Two of these parts in each outdoor 480 V metering cabinet, 800 a year, carry the copper bus and keep it insulated from the earthed steel case. From the part's middle, bus pieces bear on its front with edges at −382 and −302, −250 and −74, −22 and 154, and 206 and 382 mm, and are held by M8 screws from behind, with 28 mm washers, at −364, −320, −228, −92, 0, 136, 228 and 364 mm; at each end a folded steel bracket 44 mm wide takes an M8 bolt at 423 mm and reaches in to 406.5 mm behind the part. The part must pass through an 874 mm opening with the bus on it, keep 25 mm of air to earth and 50 mm over its surface between bus pieces, and stand 3 kN lengthways in a fault plus the push of heavy cables.

Damp and dirt will settle on a surface with 480 V across it, so the material is GPO-3, a glass polyester that resists tracking. It is sold as channel; 800 a year are sawn and jig drilled without a mould.

- **Length:** 870 mm passes the opening with 2 mm a side and leaves 12 mm beyond each end bolt.
- **Section:** 60 × 30 mm, 6 mm thick. The flanges raise the stiffness against cable push from 1,080 mm⁴ for the flat web to about 50,900. The 48 mm between them takes the brackets and the screws' washers.
- **Bus holes:** 9 mm. With 11 mm holes two neighbours could each shift 1.5 mm and cut the 52 mm between them to 49.
- **End holes:** 11 mm, to take up the folded case's errors.

If one end bolt alone held the rail against 3 kN pulling away from that end, the material beyond its hole would shear at 3,000 / (2 × 6.5 × 6) = 38 MPa. The fault is still to be tested.

The model, in FreeCAD:

```python
"""Insulating rail."""

import FreeCAD as App
import Part
from FreeCAD import Vector

POLE_PITCH = 228
POLES = [(k - 1.5) * POLE_PITCH for k in range(4)]  # neutral, then the three phases
RAIL_AT, RAIL_L, RAIL_W, RAIL_H, RAIL_T = 199, 870, 60, 30, 6
RAIL_HOLE = 9
RAIL_BOLT_X = 423
LOOSE_HOLE = 11
PAD_MOUNTS, NEUTRAL_MOUNTS = [(-114, RAIL_AT), (22, RAIL_AT)], [(-22, RAIL_AT), (22, RAIL_AT)]
RAIL_HOLES = [(POLES[0] + x, 0) for x, _ in NEUTRAL_MOUNTS] + [(pole + x, 0) for pole in POLES[1:] for x, _ in PAD_MOUNTS]
RAIL_ENDS = [(-RAIL_BOLT_X, 0), (RAIL_BOLT_X, 0)]

rail = Part.makeBox(RAIL_L, RAIL_W, RAIL_H, Vector(-RAIL_L / 2, -RAIL_W / 2, 0))
channel = Part.makeBox(RAIL_L + 2, RAIL_W - 2 * RAIL_T, RAIL_H, Vector(-RAIL_L / 2 - 1, -RAIL_W / 2 + RAIL_T, RAIL_T))
rail = rail.cut(channel)

holes = [Part.makeCylinder(RAIL_HOLE / 2, RAIL_T + 2, Vector(x, y, -1)) for x, y in RAIL_HOLES]
holes += [Part.makeCylinder(LOOSE_HOLE / 2, RAIL_T + 2, Vector(x, y, -1)) for x, y in RAIL_ENDS]
rail = rail.cut(holes)

result = rail.removeSplitter()
Part.show(result)
```
